A tabletop music robot stands on a glued box, 200 x 150 mm outside and open at one short end. This part closes the box underneath and carries its circuit boards. One is needed a year.

Positions are from the middle of the panel, with X along the 200 mm side and the open end at -X.

- The long walls are 4 mm thick and have notches 20.1 mm wide at X -80, -40, 0, 40 and 80.
- The end wall at +X, also 4 mm thick, has the same notches at Y -40, 0 and 40.
- Sixteen posts stand on top, with M3 threads 5 mm deep: at X -89.5 and -67.5 for each of Y -65, -39, -30, -4, 5 and 31, and at X -14 and 54 for Y 7 and 65.
- The underside lies on a desk, so nothing may stand out below.
- The boards weigh about 100 g. Use is indoors and dry.

The panel has to meet three walls squarely, hold sixteen posts and stay flat underneath. I cut it from 4 mm plywood by laser, which needs no tooling for a single piece and gives the outline with all its fingers in one go.

The fingers are 19.9 mm wide, so each has 0.2 mm of play in its notch for glue. They are 4 mm long, to end flush with the walls' outer faces. The open end has the same fingers, though nothing meets them.

Each post gets a 3.4 mm hole, countersunk from below to 6.9 mm at 90°. An M3 countersunk head is 6.7 mm across, so it sits just under the surface and can't scratch the desk. An M3 x 8 screw then reaches about 4 mm into the post's 5 mm thread. The countersink is 1.75 mm deep, which leaves more than half the sheet under the head.

The model, in CadQuery:

```python
"""Floor."""

import cadquery as cq

BOX_L = 200
BOX_W = 150
PLY = 4
FINGER = 20
FINGER_PLAY = 0.1  # every notch is cut so much wider, which leaves a finger 0.2 of play for the glue
LONG_TABS = [k * 2 * FINGER for k in range(-2, 3)]  # fingers of the floor in the long walls
SHORT_TABS = [k * 2 * FINGER for k in range(-1, 2)]  # fingers of the floor in the end wall
FLOOR_HOLE = 3.4
FLOOR_SINK = 6.9
DRIVER_AT = [(-87.5, -17 + 35 * k) for k in (-1, 0, 1)]
DRIVER_HOLES = [(x, y) for x in (-2, 20) for y in (-13, 13)]
CONTROLLER_AT = (20, 36)
CONTROLLER_HOLES = [(x, y) for x in (-34, 34) for y in (-29, 29)]


def standoff_places():
    boards = [(at, DRIVER_HOLES) for at in DRIVER_AT] + [(CONTROLLER_AT, CONTROLLER_HOLES)]
    return [(x + dx, y + dy) for (x, y), holes in boards for dx, dy in holes]


def gaps(tabs, length):
    """Middle and width of each notch between and beyond the fingers of an edge."""
    edges = [-length / 2 - FINGER_PLAY, *(tab + way * FINGER / 2 for tab in tabs for way in (-1, 1)), length / 2 + FINGER_PLAY]
    return [((a + b) / 2, b - a) for a, b in zip(edges[::2], edges[1::2])]


def panel_outline(length, width, along, across):
    outline = cq.Sketch().rect(length, width)
    for middle, size in along:
        outline.push([(middle, -width / 2), (middle, width / 2)])
        outline.rect(size + FINGER_PLAY, 2 * PLY, mode="s").reset()
    for middle, size in across:
        outline.push([(-length / 2, middle), (length / 2, middle)])
        outline.rect(2 * PLY, size + FINGER_PLAY, mode="s").reset()
    return outline


floor = (
    cq.Workplane("XY")
    .placeSketch(panel_outline(BOX_L, BOX_W, gaps(LONG_TABS, BOX_L), gaps(SHORT_TABS, BOX_W)))
    .extrude(PLY)
)
underside = cq.Plane(origin=(0, 0, 0), xDir=(1, 0, 0), normal=(0, 0, -1))  # its y runs along -y
floor = (
    floor.copyWorkplane(cq.Workplane(underside))
    .pushPoints([(x, -y) for x, y in standoff_places()])
    .cskHole(FLOOR_HOLE, FLOOR_SINK, 90)  # screws of the standoffs
)

result = floor
```
